- Body of a spring can that hangs inside a robot's hollow lower arm. It ties the can's two end caps together and guides a piston.
- End caps: turned to suit the tube and welded to it; their faces lie 520 mm apart.
- Inside: a coil spring 148 mm in outside diameter, and a piston with a plastic guide ring, made to suit, that slides about 120 mm.
- Outside: the arm's cast walls leave 166 mm, and the can swings between them without touching.
- Load: the springs press on the lower cap and the upper one hangs on a pin, so the caps are pulled apart with up to 45 kN at every forward stroke of the arm.
- Closed except for a small vent; weld-shop dust outside.
- Quantity: 800 a year.

The spring needs a bore a little over 148 mm and the arm allows less than 166 mm outside. Tube of 160 × 4 mm fits both: its 152 mm bore leaves 2 mm round the spring, and about 3 mm remains to the arm's walls.

The load is plain tension. The wall's section is π × 156 × 4 = 1,960 mm², so 45 kN gives 23 MPa. A thinner wall would carry that, but 4 mm also gives the end seams a decent depth to be welded right through.

I choose drawn tube because its bore is round and smooth enough for the guide ring as delivered. It only has to be sawn square to 520 mm. Rolled and seam-welded sheet would leave a bead in the piston's path. S355 welds readily to caps of the same steel. Paint goes on once the can is welded shut.

CAD program (CadQuery, mm):

```python
"""Balancer tube."""

import cadquery as cq

D = 160
WALL = 4
START = 66
END = 586

result = (
    cq.Workplane("XY")
    .workplane(offset=START)
    .circle(D / 2)
    .circle(D / 2 - WALL)
    .extrude(END - START)
)
```
